- Purpose: carry a motor's magnet ring on the shaft of a robot joint. Heights are from the upper face of the shaft's lower bearing.
- Shaft: 28.4 mm across from 0 to 18 mm, plain steel.
- Magnet ring: steel-backed, bore 51 mm, outside 61.8 mm, from −2.5 to 13.5 mm. It runs in a stator with 0.6 mm of air, and setting its height may take one gauge at most.
- Below: the bearing's fixed outer ring and its seat end at 0.
- Above: a fixed collar, 37 to 43 mm across, starts at 15.1 mm.
- Torque 2.3 N m at peak, speed 3,030 rpm.
- The motor warms by up to 60 K.
- 18,000 a year.

Between a 28.4 mm shaft and a 51 mm magnet ring a plain turned sleeve is enough. It is bonded on both faces, with 0.03 mm of glue on the radius.

I choose free-cutting steel because both neighbours are steel. An aluminium hub would grow about 25.5 × 0.000011 × 60 = 0.017 mm more than the ring, over half the glue line.

The sleeve runs from 1 to 13.5 mm, which keeps it 1 mm off the bearing. A rim at the top, 1 mm thick and 1.5 mm proud, stops the magnet ring, so only the hub's own height on the plain shaft needs a gauge. The rim ends at 14.5 mm, 0.6 mm below the fixed collar.

At 2.3 N m the shaft's glue line sees about 160 N on 1,180 mm², or 0.14 MPa, so neither key nor press fit is called for. Broken edges at the lower end lead the shaft and the magnet ring on.

CAD program (CadQuery, mm):

```python
"""Large rotor hub. Its axis is z, upward; z = 0 lies 9.5 mm above the upper face of the shaft's lower bearing."""

import cadquery as cq

EDGE = 0.3
BOND = 0.03
SEAL_WEB = 1.5
PRELOAD = 1

# the inside of the joint
seat = -23
inner_ring_r, bearing_w = 14.4, 7
seal_w = 4
stack = 16
rotor_bore, motor_z = 25.5, -12

bearing_floor = seat + seal_w + SEAL_WEB
lower_bearing = bearing_floor + PRELOAD

bore, rotor_seat = inner_ring_r - 0.2 + BOND, rotor_bore - BOND
low, top = lower_bearing + bearing_w + 1, motor_z + stack

result = (
    cq.Workplane("XZ")
    .polyline([
        (bore, low + EDGE),
        (bore + EDGE, low),
        (rotor_seat - EDGE, low),
        (rotor_seat, low + EDGE),
        (rotor_seat, top),
        (rotor_seat + 1.5, top),
        (rotor_seat + 1.5, top + 1),
        (bore, top + 1),
    ])
    .close()
    .revolve(360, (0, 0, 0), (0, 1, 0))
)
```
